The lifting head of a benchtop disperser weighs 8.9 kg, and a user moves it with one hand. Design the weight that balances it to within 10 N, hanging on a chain inside the machine's column.

The column is a square tube with a 54.3 mm opening and 3 mm inside corner radii. Bought nylon pads, 25 mm square and 1.2 mm thick, will be stuck on all four sides near both ends to keep metal off metal. They need at least 0.5 mm of total play across the tube.

Heights are from the base plate under the column. The weight's top face hangs at 418 mm with the head raised and at 680 mm with it lowered. Chain wear can lower it by 10 mm, and it must not touch the base. The chain ends in an M6 stud that reaches 9 mm into the middle of the top face and pulls with up to 180 N.

We build 400 machines a year.

In a narrow tube the weight has to be dense and nearly fill the opening. Bright drawn S235 square bar does that as bought: saw it, drill and tap one end, and paint it.

Bar of 50.8 mm measures 53.2 mm over the pads, so 1.1 mm of play remains in the 54.3 mm opening. Hot-rolled bar won't do: it can come 0.8 mm oversize, which would leave only 0.3 mm. With the bar centred, its square corners clear the tube's 3 mm inside radii by about 1.2 mm.

The length is 405 mm. The mass is then 50.8² × 405 × 7.85 × 10⁻⁶ = 8.2 kg, which leaves 0.7 kg, or 7 N, for the hand. The room allows little more: with the head up the bar ends 13 mm above the base, and 10 mm of chain wear leaves 3 mm.

The M6 thread is central, so the bar hangs straight, and 15 mm deep, which takes the stud's 9 mm without bottoming.

The part in FreeCAD (millimetres):

```python
"""Counterweight. The origin is the middle of its lower end, not the base plate that the brief's heights are from."""

import FreeCAD as App
import Part
from FreeCAD import Vector

PITCH = {4: 0.7, 5: 0.8, 6: 1, 8: 1.25, 10: 1.5, 16: 1.5}
CORE = {4: 3.3, 5: 4.2, 6: 5, 8: 6.8, 10: 8.5}
DOWN = Vector(0, 0, -1)
WEIGHT, WEIGHT_L, WEIGHT_TAP = 50.8, 405, 15


def drilled(d, depth):
    """The room of a blind drilled hole below z = 0."""
    hole = Part.makeCylinder(d / 2, depth, Vector(0, 0, 0), DOWN)
    tip = Part.makeCone(d / 2, 0, 0.3 * d, Vector(0, 0, -depth), DOWN)
    return hole.fuse(tip)


def tapped(m, depth):
    """The room of a blind tapped hole below z = 0."""
    thread = Part.makeCylinder(m / 2, depth, Vector(0, 0, 0), DOWN)
    return thread.fuse(drilled(CORE[m], depth + 3 * PITCH[m])).removeSplitter()


weight = Part.makeBox(WEIGHT, WEIGHT, WEIGHT_L, Vector(-WEIGHT / 2, -WEIGHT / 2, 0))
weight = weight.cut(tapped(6, WEIGHT_TAP).translated(Vector(0, 0, WEIGHT_L)))

result = weight.removeSplitter()
Part.show(result)
```
